The arm of a belt tensioner carries the pulley and swings 42° clockwise from the position given here. Datum: pivot axis, z forward.

- Pivot shaft: 12.03 mm seat, tip at z = 20, to be riveted from the front. A disc spring, 25 mm across, pushes forward on the arm at z = -0.05.
- Pulley axis: radius 30, at 160°. Bearing 17 × 40 × 12 mm, back face at z = 28.75. An M10 bolt reaches from z = 41.75 back to 13.75. The pulley is 72.4 mm across, with its back at z = 22; within radius 24 of its axis it starts at z = 26.95.
- Damper shoe: pushes anticlockwise with 20.6 N m (29 N m when lifted) on a face parallel to the 115° radius, 6 mm beyond it, out to radius 25.7. The shoe fills the 155° clockwise of that radius, z = -0.5 to 13.5, and a friction pad on it fills the space out to the bore.
- Torsion spring: round the pivot, radius 15.2 to 20.5. Outside the shoe it reaches forward to z = 6.5.
- Housing: bore radius 28 at z = 10.5, narrowing 2° rearward; rim at z = 10.5. Stop faces at 99° (to radius 40.5, z = 6.5) and 181° (43.5, 9).

Loads: 1,100 N on the pulley, 45 N m on a stop. Keep grit out of bore and bearing. 200,000 a year.

So many features in one piece call for a pressure die casting, in A380. Spigot, shoulder, thread and pivot bore are then cut from the front in one set-up, which keeps the two axes parallel.

The spigot is 11 mm long, 1 mm less than the bearing, so the bolt clamps the ring. The first 6 mm of the hole is relieved to 10.5 mm, which keeps the thread's pull out of the spigot's tip. Nearly 19 mm of full thread remains.

Under the lid, a thick block takes the shoe's push. Its root is rounded by 1.5 mm because the load rises and falls endlessly, and two stays tie the skirt to the pivot sleeve. The skirt runs 0.6 mm from the bore to keep grit out, with a 10° gap as a drain. At 160° the pocket that clears the tap thins only the stop finger and spares the skirt: as a full round it would cut 3 mm into the skirt over its full height, and for 22° the gap would be up to 3.8 mm. The threaded hole itself still bites up to 2.5 mm into the skirt's outer face, so the drill's point stops at z = 6, which leaves the last 6.6 mm of the skirt whole. The tap stops at z = 9, short of the cone that the drill's point leaves in the skirt. Its lead may be three threads long at most, 4.5 mm, so that the thread is full as far as the bolt's tip.

The stop finger fills 40° of the 82° between the stops, which leaves the 42° swing. A ring of 22 mm radius shields the back of the bearing. The lid is 6.5 mm thick, cored to 4 mm where little load passes.

The part in build123d (millimetres):

```python
"""Arm."""

from functools import cache
from math import cos, radians, sin, tan
from build123d import *

DRAFT = 3
RIM_Z = 10.5
LUG_AT = 99
BORE_R = 28
BORE_DRAFT = 2
HUB_Z = -5
ARM_LENGTH, ARM_AT, TRAVEL = 30, 160, 42
LID_R, LID_FLAT_R, LID_BACK, LID_BROW, LID_TOP = 28.6, 20.4, 13.5, 16.3, 20
BEAM_AT, BEAM_SLOPE = 48, 35
MARK_D, MARK_H, MARK_R, MARK_AT = 4.6, 0.4, 22.5, 69
LID_T, CORES_AT, CORE_SPAN, SLEEVE_R, ROOT_R = 4, (250, 312, 14), 50, 13, 1.2
POST_R, GUARD_R, GUARD_T, GUARD_FLOOR, GUARD_Z, GATE_W = 12.5, 22, 3.2, 18.5, 25, 12
SPIGOT_L, SPIGOT_PLAY, SPIGOT_CHAMFER = 11, 0.01, 0.5  # seat of the 6203 bearing
RELIEF_D, RELIEF_L = 10.5, 6  # keeps the thread's pull out of the spigot's tip
DRILL_R, DRILL_SLOPE, DRILL_Z, TAP_Z = 4.25, 31, 6, 9  # both stop in the skirt's outer face, so that its last 6.6 stay whole against grit
FINGER_IN, FINGER_OUT, FINGER_SPAN, FINGER_Z = 35, 42, 40, 2.5  # stop finger, long enough to take the blow when the belt breaks
SKIRT_GAP, SKIRT_T, SKIRT_Z, DRAIN_SPAN = 0.6, 2.4, 1, 10  # with the shoe's pad it closes the bore against grit, but for a drain
BLOCK_IN, BLOCK_SPAN, BLOCK_EDGE, BLOCK_ROOT = 21.8, 118, 0.5, 1.5  # the skirt's thick end, on which the shoe bears; its root is rounded against fatigue
STAYS_AT, STAYS_APART, STAY_T, STAY_Z, STAY_BLEND = 150, 63, 5, 7, 2  # carry the overhung pulley's twist into the sleeve
PULLEY_Z = 34.75
BEARING_D = 17
BEARING_W = 12
BOLT_D = 10
BUSH_T = 1
PRESS_D = 12
FLARE = 1.2
THRUST_T = 2.75
DISC_FREE_H = 1.6
DISC_SQUEEZE = 0.4
SHOE_AT = 115
SHOE_SPAN = 155
SHOE_END_T = 6
SHOE_Z = -0.5
PULLEY_AT = (ARM_LENGTH * cos(radians(ARM_AT)), ARM_LENGTH * sin(radians(ARM_AT)))
SHOULDER_Z = PULLEY_Z - BEARING_W / 2
SPIGOT_Z = SHOULDER_Z + SPIGOT_L
THRUST_Z = HUB_Z + BUSH_T
DISC_Z = THRUST_Z + THRUST_T
SLEEVE_Z = DISC_Z + DISC_FREE_H - DISC_SQUEEZE
FINGER_AT = LUG_AT + TRAVEL
FREE_LUG_AT = FINGER_AT + FINGER_SPAN
UP = (Align.CENTER, Align.CENTER, Align.MIN)


def polar(r, angle):
    return Vector(r * cos(radians(angle)), r * sin(radians(angle)))


def lean(height, angle=DRAFT):
    return height * tan(radians(angle))


def outline(*corners):
    """A face through corners (u, v) or (u, v, radius)."""
    with BuildSketch() as face:
        Polygon(*[c[:2] for c in corners], align=None)
        for u, v, radius in (c for c in corners if len(c) == 3):
            fillet(face.vertices().sort_by_distance((u, v, 0))[0], radius)
    return face.sketch


def rectangle(x0, x1, y0, y1):
    return outline((x0, y0), (x1, y0), (x1, y1), (x0, y1))


def turned(*corners):
    """The body of revolution through corners (r, z) or (r, z, radius)."""
    with BuildPart() as body:
        with BuildSketch(Plane.XZ):
            add(outline(*corners))
        revolve()
    return body.part


def sector(inner, outer, start, end):
    with BuildSketch() as face:
        with BuildLine():
            arcs = [CenterArc((0, 0), r, start, end - start) for r in (inner, outer)]
            for t in (0, 1):
                Line(arcs[0] @ t, arcs[1] @ t)
        make_face()
    return face.sketch


def drafted(face, start, end, angle=DRAFT, level=None):
    """The face drawn from z = start to z = end; it narrows on the way, and has its own size at level, or else at start."""
    with BuildPart() as body:
        with BuildSketch(Plane.XY.offset(start)):
            add(face)
        extrude(amount=end - start)
        walls = [f for f in body.faces() if abs(f.normal_at().Z) < 0.5]
        draft(walls, Plane((0, 0, start if level is None else level), z_dir=(0, 0, end - start)), angle)
    return body.part


def bore_r(z):
    return BORE_R + lean(z - RIM_Z, BORE_DRAFT)


@cache
def arm_casting():
    """The arm without its holes and spigot."""
    under, guard_in = LID_TOP - LID_T, GUARD_R - GUARD_T
    with BuildPart() as beam:  # stiffens the lid toward the pulley
        add(turned((0, LID_BACK), (LID_R, LID_BACK), (LID_R - lean(LID_TOP - LID_BACK), LID_TOP, 1), (0, LID_TOP)))
        add(drafted(sector(SLEEVE_R, 2 * LID_R, BEAM_AT, ARM_AT + 10), LID_BACK, LID_TOP, BEAM_SLOPE), mode=Mode.INTERSECT)
    skirt_r = bore_r(SHOE_Z) - SKIRT_GAP
    with BuildSketch() as skirt:  # from the shoe's end round to its tail
        add(sector(BLOCK_IN, skirt_r, 0, BLOCK_SPAN))
        add(sector(skirt_r - SKIRT_T, skirt_r, BLOCK_SPAN, 360 - SHOE_SPAN - DRAIN_SPAN))
        add(rectangle(0, LID_R, 0, SHOE_END_T), mode=Mode.SUBTRACT)
        fillet(skirt.vertices().sort_by_distance((BLOCK_IN, SHOE_END_T))[0], BLOCK_EDGE)
    with BuildPart() as stay:
        add(drafted(rectangle(SLEEVE_R - 2, BLOCK_IN + 1, -STAY_T / 2, STAY_T / 2), LID_BACK, STAY_Z))
        fillet(stay.edges().group_by(Axis.Z)[0].filter_by(Axis.X), ROOT_R)
    with BuildSketch() as core:  # thins the lid where it carries little load
        add(sector(SLEEVE_R + 2, LID_FLAT_R, 0, CORE_SPAN))
        fillet(core.vertices(), ROOT_R)
    with BuildPart() as pocket:  # clears the tap and thins the finger's root, but spares the skirt
        with Locations(polar(ARM_LENGTH + 0.8, ARM_AT) + (0, 0, SKIRT_Z)):
            Cone(BOLT_D / 2 + 1.9, BOLT_D / 2 + 1.3, LID_BACK - SKIRT_Z, align=UP)
        Cylinder(LID_R, LID_TOP, align=UP, mode=Mode.SUBTRACT)
    with BuildPart() as arm:
        add(turned((0, LID_BACK), (LID_R, LID_BACK), (LID_R - lean(LID_BROW - LID_BACK), LID_BROW, 3), (LID_FLAT_R, LID_TOP), (0, LID_TOP)))
        add(beam.part)
        with Locations(polar(MARK_R, MARK_AT) + (0, 0, LID_TOP - MARK_H)):
            Cone(MARK_D / 2 - 0.1, MARK_D / 2, MARK_H, align=UP, mode=Mode.SUBTRACT)  # ejector mark
        with Locations(PULLEY_AT):  # pulley post, a ring that guards the back of the bearing, and a flat for the gate
            add(turned((0, LID_BACK), (GUARD_R, LID_BACK), (GUARD_R - lean(GUARD_Z - LID_BACK), GUARD_Z, 0.8), (POST_R + 0.2, GUARD_Z), (POST_R, SHOULDER_Z), (0, SHOULDER_Z)))
            add(turned((POST_R + 0.2, GUARD_Z), (POST_R + 0.5, GUARD_FLOOR, 1.5), (guard_in, GUARD_FLOOR, 1.5), (guard_in + 0.4, GUARD_Z)), mode=Mode.SUBTRACT)
            add(drafted(rectangle(-GUARD_R - 0.3, -guard_in, -GATE_W / 2, GATE_W / 2), LID_BACK, under + 1))
        # Under the lid: stop finger, pivot sleeve, and the skirt with its stays
        add(drafted(sector(FINGER_IN, FINGER_OUT, FINGER_AT + 0.08, FREE_LUG_AT - 0.08), FINGER_Z, LID_BACK, -DRAFT))
        back = arm.faces().sort_by_distance((LID_FLAT_R, 0, LID_BACK))[0]
        fillet(back.inner_wires()[0].edges(), ROOT_R)
        add(turned((0, SLEEVE_Z), (SLEEVE_R, SLEEVE_Z, 0.4), (SLEEVE_R + 0.35, LID_BACK), (0, LID_BACK)))
        add(drafted(skirt.sketch, LID_BACK, SKIRT_Z, BORE_DRAFT, SHOE_Z), rotation=(0, 0, SHOE_AT))
        with PolarLocations(0, 2, STAYS_AT, STAYS_APART, endpoint=True):
            add(stay.part)
        fillet(arm.edges().filter_by(GeomType.CIRCLE).filter_by_position(Axis.Z, STAY_Z - 0.01, STAY_Z + 0.01), STAY_BLEND)
        roots = arm.edges().filter_by_position(Axis.Z, LID_BACK - 0.01, LID_BACK + 0.01)
        fillet([e for e in roots if (e.center() - (0, 0, LID_BACK)).length < skirt_r], BLOCK_ROOT)
        add(pocket.part, mode=Mode.SUBTRACT)
        for angle in CORES_AT:
            add(drafted(core.sketch, LID_BACK, under, 10), rotation=(0, 0, angle), mode=Mode.SUBTRACT)
    return arm.part


seat, bore, relief_z = (BEARING_D - SPIGOT_PLAY) / 2, PRESS_D / 2, SPIGOT_Z - RELIEF_L
with BuildPart() as arm:
    add(arm_casting())
    add(turned((0, SLEEVE_Z), (bore + 0.3, SLEEVE_Z), (bore, SLEEVE_Z + 0.5), (bore, LID_TOP - FLARE), (bore + FLARE, LID_TOP), (0, LID_TOP)), mode=Mode.SUBTRACT)
    with Locations(PULLEY_AT):
        add(turned((0, SHOULDER_Z), (seat, SHOULDER_Z), (seat, SPIGOT_Z - SPIGOT_CHAMFER), (seat - SPIGOT_CHAMFER, SPIGOT_Z), (0, SPIGOT_Z)))
        add(turned((0, DRILL_Z), (DRILL_R, DRILL_Z + lean(DRILL_R, DRILL_SLOPE)), (DRILL_R, TAP_Z), (BOLT_D / 2, TAP_Z), (BOLT_D / 2, relief_z - 0.15), (RELIEF_D / 2, relief_z), (RELIEF_D / 2, SPIGOT_Z), (0, SPIGOT_Z)), mode=Mode.SUBTRACT)

result = arm.part
```
